The bowl closes the underside of a small desktop webcam's round base. Heights are from the desk, positions from the base's axis, Y to the rear.

- Above it sits the drum: lower edge at 9.4, Ø56 outside, Ø53.9 inside up to 10.7. At the rear the drum has a slot, 11.9 wide at the lower edge and 11.6 at height 13.
- A USB-C socket, 8.94 × 3.26, is centred in that slot at height 13. The bowl forms the opening's lower half.
- Four M2 threads in the metal frame end at height 11, on a 17.3 radius at 45°, 135°, 225° and 315°.
- A knurled brass tripod socket, Ø8.8 with a Ø7.5 nose, 6.7 long, stands at Y −11.5 from height 0.2. It brings 50 N of pull and 1 N m of twist.
- A rubber foot, Ø41.8 × 1, hides the screws.
- Leads hang down to height 3.5.
- A ring magnet, Ø16, turns about the base's axis, with its underside at height 8.9.
- Painted, indoor use; 200,000 a year.

The bowl is a visible shell with many details, needed in large numbers, so it is injection moulded in PC-ABS. The brass socket is moulded in.

The floor is 1.5 mm thick and lies at 2.5 mm, clear of the leads. A recess 0.5 mm deep holds the foot, which stands 0.5 mm proud. Four posts rise to the frame at 11 mm. Their counterbores run up to 9.6 mm, so short M2 × 5 screws clamp only 1.4 mm of plastic and reach 3.6 mm into the metal.

The tripod's pull enters at one side of the base. A rib about 1.2 mm thick ties the socket's boss to the two front posts, which pass the pull to the frame. The boss closes 1.4 mm above the socket, so a tripod screw cannot touch the leads. Its top, at 8.3 mm, stays 0.6 mm below the turning magnet.

A lip of Ø53.5 centres the bowl in the drum. A tongue, 11.7 mm wide at its root and 11.4 mm at its top, fills the drum's rear slot, clocks the bowl and carries the lower half of the USB opening.

The model, in CadQuery:

```python
"""Bowl."""

import math
import cadquery as cq

WALL = 1.4
ROOT_R = 0.4
BASE_R, TOP_R, SEAM_Z, DRUM_Z = 28, 27.15, 9.4, 26.1
BOWL_CURVE = [(21.5, 0.5), (24.2, 1.6), (26.2, 3.4), (27.5, 6), (BASE_R, SEAM_Z - 0.1)]
FOOT_R, FOOT_T, BOWL_FLOOR = 20.9, 1, 2.5
LAP_R = 26.75
LAP_H = 1.2
TRIPOD_Y, TRIPOD_Z, TRIPOD_L = -11.5, 0.2, 6.7  # ISO 1222 tripod socket, 1/4-20 UNC
TRIPOD_D, TRIPOD_NOSE_D, TRIPOD_NOSE_H, TRIPOD_COLLAR_D = 8.8, 7.5, 2, 9.4
USB_W = 8.94
USB_H = 3.26
USB_MOUTH_Y = 27.35
TONGUE_W = 11.4


def around(radius, *angles):
    """Points on a circle, by their angle from the first axis."""
    return [(radius * math.cos(math.radians(a)), radius * math.sin(math.radians(a))) for a in angles]


BOWL_POST_Z = 11
BOWL_SCREWS = around(17.3, 45, 135, 225, 315)
BASE_BOARD_Z = 14.6
USB_Z = BASE_BOARD_Z - USB_H / 2


def turned(*points):
    """Half a section (radius, height), revolved about Z."""
    return cq.Workplane("XZ").polyline(points).close().revolve(360, (0, 0, 0), (0, 1, 0))


def cones(points, z, bottom_r, top_r, height):
    cone = cq.Solid.makeCone(bottom_r, top_r, height)
    return cq.Workplane("XY", origin=(0, 0, z)).pushPoints(points).eachpoint(lambda loc: cone.moved(loc), True)


def usb_window():
    return (
        cq.Workplane("XZ", origin=(0, 20, 0))
        .center(0, USB_Z)
        .slot2D(USB_W + 0.5, USB_H + 0.5)
        .extrude(-10)
    )


def plug_flat():
    """A flat round the USB opening, so that the plug's body goes fully home."""
    return (
        cq.Workplane("YZ")
        .polyline([(USB_MOUTH_Y + 0.35, SEAM_Z), (30, SEAM_Z), (30, DRUM_Z), (USB_MOUTH_Y + 0.05, DRUM_Z)])
        .close()
        .extrude(10, both=True)
    )


def tongue_outline():
    half = TONGUE_W / 2
    return (
        cq.Workplane("XZ", origin=(0, 20, 0))
        .polyline([(-half - 0.15, SEAM_Z), (half + 0.15, SEAM_Z), (half, USB_Z), (-half, USB_Z)])
        .close()
        .extrude(-10)
    )


def tongue():
    """The lower half of the USB opening; it clocks the bowl in the drum."""
    lean = (BASE_R - TOP_R) / (DRUM_Z - SEAM_Z) * (USB_Z - SEAM_Z)
    return (
        turned((25.9, SEAM_Z), (BASE_R - 0.1, SEAM_Z), (BASE_R - 0.05 - lean, USB_Z), (26.6, USB_Z),
               (26.55, SEAM_Z + LAP_H), (25.9, SEAM_Z + LAP_H))
        .intersect(tongue_outline())
        .cut(usb_window())
        .cut(plug_flat())
    )


def make_tripod_socket():
    """Moulded into the bowl: the knurl takes the torque and the shoulder behind its nose the pull."""
    body, nose = TRIPOD_D / 2, TRIPOD_NOSE_D / 2
    return turned((0, 0), (nose, 0), (nose, TRIPOD_NOSE_H), (body, TRIPOD_NOSE_H), (body, TRIPOD_L - 0.3),
                  (body - 0.3, TRIPOD_L), (0, TRIPOD_L))


bowl = (
    cq.Workplane("XZ")
    .spline(BOWL_CURVE, tangents=[(1, 0.3), (0.03, 1)])
    .lineTo(BASE_R - 0.1, SEAM_Z)
    .lineTo(LAP_R, SEAM_Z)
    .lineTo(LAP_R, SEAM_Z + LAP_H)
    .lineTo(25.8, SEAM_Z + LAP_H)
    .lineTo(25.75, 7.6)
    .radiusArc((20.8, BOWL_FLOOR), 5.2)
    .lineTo(0, BOWL_FLOOR)
    .lineTo(0, FOOT_T)
    .lineTo(FOOT_R + 0.2, FOOT_T)
    .lineTo(FOOT_R + 0.2, BOWL_CURVE[0][1])
    .close()
    .revolve(360, (0, 0, 0), (0, 1, 0))
)
bowl = bowl.union(tongue())
bowl = bowl.union(cq.Workplane("XY", origin=(0, TRIPOD_Y, TRIPOD_Z)).circle(TRIPOD_COLLAR_D / 2).extrude(FOOT_T))
bowl = bowl.union(cones(BOWL_SCREWS, BOWL_FLOOR, 3.4, 3.2, BOWL_POST_Z - BOWL_FLOOR))
bowl = bowl.union(cones([(0, TRIPOD_Y)], BOWL_FLOOR, 6.3, 6.15, TRIPOD_Z + TRIPOD_L + WALL - BOWL_FLOOR))
bowl = (
    bowl.edges("%CIRCLE")
    .filter(lambda e: abs(e.Center().z - BOWL_FLOOR) < 0.01 and e.radius() < 7)
    .fillet(ROOT_R)
)

# a rib leads the tripod's pull into the two front posts
x, y = BOWL_SCREWS[-1]
rib = (
    cq.Workplane("YZ")
    .polyline([(y - 0.6, BOWL_FLOOR), (y + 0.6, BOWL_FLOOR), (y + 0.5, TRIPOD_L + 1), (y - 0.5, TRIPOD_L + 1)])
    .close()
    .extrude(x, both=True)
)
bowl = bowl.union(rib)

bowl = bowl.cut(cones(BOWL_SCREWS, FOOT_T, 2.3, 2.15, BOWL_POST_Z - WALL - FOOT_T))
bowl = bowl.cut(cq.Workplane("XY", origin=(0, 0, FOOT_T)).pushPoints(BOWL_SCREWS).circle(1.15).extrude(BOWL_POST_Z))
bowl = bowl.cut(make_tripod_socket().translate((0, TRIPOD_Y, TRIPOD_Z)))

result = bowl
```
